- Driven half of a slip clutch in a steering gearbox; it also drives the last gear.
- Datum: the fixed steel collar that it pushes against, with distances running back from there along its 6 mm fixed shaft.
- Last gear: acetal, 59 teeth, module 1.25, 20°, shifted in by 0.35 modules, with an addendum of 1.1 modules, 45.6 mm away, from 1 to 13 mm. Reduction 4.2 : 1.
- Clutch wheel: acetal, with a ring of 16 face teeth at radii of 12 to 18 mm, 30° ramps and a middle plane at 17.25 mm. They lie in a dish of 24 mm radius. Its 11.7 mm hub reaches forward to 16 mm.
- A spring presses the wheel on with 77 to 88 N.
- Torque up to 1.2 N m; greased, in damp air.
- Yearly need: 50,000.

Both partners are acetal, so this piece is PA6: unlike plastics wear less on each other. Moulding forms gear teeth and face teeth in one shot.

To get 4.2 : 1 it has 14 teeth, shifted outward, which thickens their roots. 1.2 N m puts about 137 N on them, or some 27 MPa at the root with a form factor of 3. They taper the opposite way to the last gear's teeth, so the flanks lie parallel.

Behind them a flange 38 mm across and 2.5 mm thick carries 16 matching face teeth. Their flanks aim at the axis and bear along their whole length as they ride up. A 1 mm recess clears the wheel's hub.

The bore is 6.2 mm, with 14 mm of it parallel so that the pinion doesn't tip under side load. Seven flutes round it, under every second tooth, hold grease and thin the thick hub for moulding.

CAD program (build123d, mm):

```python
"""Clutch pinion. The collar's face lies on Z = 44, and the brief's distances run back from there toward -Z."""

from math import acos, cos, degrees, pi, radians, sin, tan
from build123d import *

def polar(r, angle, start=(0, 0)):
    return start[0] + r * cos(radians(angle)), start[1] + r * sin(radians(angle))


MESH_1 = (0.7, 10, 52, 0.95)
MESH_4 = (1.25, 14, 59, 1.1)
PRESSURE_ANGLE, SHIFT, BACKLASH = 20, 0.35, 0.2  # shift and backlash in modules; pinions are shifted outward, wheels inward
PINION_ADDENDUM, TIP_CLEARANCE = 0.95, 0.3
TOOTH_DRAFT = 0.6  # a wheel and its pinion taper opposite ways, so that their flanks lie parallel
CLUTCH_PINION_TOP = 44
OUTPUT_WHEEL_Z = (31, 43)
BORE_PLAY = 0.2
COLUMN_AT = (0, 0)
WALL = 2.5
DRAFT = 1.5
FINE_DRAFT = 0.6
SHAFT_D = 6
DETENTS, DETENT_R, DETENT_RAMP = 16, (12, 18), 30  # a ring of face teeth on each half; the ramp's angle holds at their mean radius
DETENT_Z, DETENT_ROOT, DETENT_CREST = 26.75, 0.75, 0.45  # their middle plane, their roots' distance from it, and the height that is rounded
FLANGE_R = 19
FLANGE_Z = DETENT_Z + DETENT_ROOT
BORE_LAND = 14  # parallel, so that the pinion doesn't tip and the wheel slides without cocking
GREASE_FLUTES, GREASE_FLUTE_D = 7, 2.4
CLUTCH_HUB_D = 11.7
HUB_RECESS = 1


def slope(angle):
    return tan(radians(angle))


def posts(places, d, z0, z1, angle=FINE_DRAFT):
    """Round bosses or holes, d across at z0, narrowing toward z1."""
    with BuildPart() as one:
        with BuildSketch(Plane.XZ):
            with BuildLine():
                Polyline((0, z0), (d / 2, z0), (d / 2 - abs(z1 - z0) * slope(angle), z1), (0, z1), close=True)
            make_face()
        revolve(axis=Axis.Z)
    return [Pos(*at) * one.part.solid() for at in places]


def turned(*profile):
    """A body of revolution about Z from (radius, z) corners."""
    with BuildPart() as body:
        with BuildSketch(Plane.XZ):
            with BuildLine():
                Polyline(*profile, close=True)
            make_face()
        revolve(axis=Axis.Z)
    return body.part


def running_bore(d, z0, z1, land=0):
    """The bore of a gear on a pin of d: two core pins meet at its middle, and have draft beyond a parallel land."""
    r, middle = (d + BORE_PLAY) / 2, (z0 + z1) / 2
    mouth = r + (z1 - z0 - land) / 2 * slope(FINE_DRAFT)
    waist = [(r, z) for z in sorted({middle - land / 2, middle + land / 2})]
    return turned((0, z0), (mouth + 0.3, z0), (mouth, z0 + 0.3), *waist, (mouth, z1 - 0.3), (mouth + 0.3, z1), (0, z1))


def gear_sizes(mesh, pinion):
    """Module, teeth, shift and root radius."""
    module, teeth, shift = mesh[0], mesh[1 if pinion else 2], SHIFT if pinion else -SHIFT
    dedendum = (mesh[3] if pinion else PINION_ADDENDUM) + TIP_CLEARANCE
    return module, teeth, shift, module * (teeth / 2 + shift - dedendum)


def tooth_outline(mesh, pinion, thin=0.0):
    """Involute teeth with round roots, one of them on +X; thin comes off all round."""
    module, teeth, shift, root = gear_sizes(mesh, pinion)
    pitch, angle = module * teeth / 2, radians(PRESSURE_ANGLE)
    base, tip = pitch * cos(angle), pitch + module * ((PINION_ADDENDUM if pinion else mesh[3]) + shift) - thin
    foot = max(base, root + 0.3 * module)

    def half_tooth(r):
        roll = acos(min(base / r, 1))
        return degrees((pi / 2 + 2 * shift * tan(angle)) / teeth + tan(angle) - angle - tan(roll) + roll - BACKLASH * module / 4 / pitch - thin / base)

    radii = [foot + (tip - foot) * share for share in (0, 0.15, 0.4, 0.7, 1)]
    edges = []
    for k in range(teeth):
        at, step = 360 * k / teeth, 360 / teeth
        up, down = [polar(r, at - half_tooth(r)) for r in radii], [polar(r, at + half_tooth(r)) for r in radii[::-1]]
        edges += [
            Edge.make_spline([Vector(p) for p in up], parameters=[0, 0.15, 0.4, 0.7, 1]),
            Edge.make_three_point_arc(up[-1], polar(tip, at), down[0]),
            Edge.make_spline([Vector(p) for p in down], parameters=[0, 0.3, 0.6, 0.85, 1]),
            Edge.make_three_point_arc(down[-1], polar(root - thin, at + step / 2), polar(foot, at + step - half_tooth(foot))),
        ]
    return Face(Wire(edges))


def toothed(mesh, pinion, z0, z1, wheel_z=None, thin=0):
    """A solid gear from z0 to z1, with draft toward z1 and its true thickness at the middle of the mesh's wheel. Gears of MESH_1, which this part doesn't use, have no draft."""
    with BuildPart() as gear:
        if mesh == MESH_1:
            extrude(Pos(0, 0, z0) * tooth_outline(mesh, pinion, thin), amount=z1 - z0, dir=(0, 0, 1))
        else:
            middle, taper = sum(wheel_z or (z0, z1)) / 2, slope(TOOTH_DRAFT if z1 > z0 else -TOOTH_DRAFT)
            loft([Pos(0, 0, z) * tooth_outline(mesh, pinion, thin + (z - middle) * taper) for z in (z0, z1)], ruled=True)
    return gear.part


def detents(way):
    """A ring of face teeth with round crests, pointing up (1) or down (-1). Every line of a flank aims at the axis, so the flanks bear along their whole length as they ride up."""
    spread = slope(90 / DETENTS)
    apex = sum(DETENT_R) / 2 * spread * slope(DETENT_RAMP)

    def flank(r, side, height):
        return side * r * spread * (1 - height / apex), DETENT_Z + way * height

    with BuildPart() as tooth:
        for r in DETENT_R:
            with BuildSketch(Plane.YZ.offset(r)):
                with BuildLine():
                    left, right = ([flank(r, side, height) for height in (-DETENT_ROOT, apex - DETENT_CREST)] for side in (-1, 1))
                    Polyline(*left[::-1], *right)
                    Bezier(right[1], flank(r, 0, apex), left[1])
                make_face()
        loft(ruled=True)
    return [Rot(0, 0, 360 * (k + (way > 0) / 2) / DETENTS) * tooth.part for k in range(DETENTS)]


with BuildPart() as pinion:
    add(posts([COLUMN_AT], 2 * FLANGE_R, FLANGE_Z, FLANGE_Z + WALL, DRAFT))
    add(toothed(MESH_4, True, FLANGE_Z + WALL, CLUTCH_PINION_TOP, OUTPUT_WHEEL_Z))
    add(detents(-1))
    add(posts([COLUMN_AT], CLUTCH_HUB_D + 0.8, FLANGE_Z, FLANGE_Z + HUB_RECESS, DRAFT), mode=Mode.SUBTRACT)
    add(running_bore(SHAFT_D, FLANGE_Z + HUB_RECESS, CLUTCH_PINION_TOP, BORE_LAND), mode=Mode.SUBTRACT)
    flutes = [polar(SHAFT_D / 2 + 0.9, 360 * (k + 0.5) / GREASE_FLUTES) for k in range(GREASE_FLUTES)]
    add(posts(flutes, GREASE_FLUTE_D, CLUTCH_PINION_TOP, FLANGE_Z + WALL), mode=Mode.SUBTRACT)  # they hold grease, and thin the hub

result = pinion.part
```
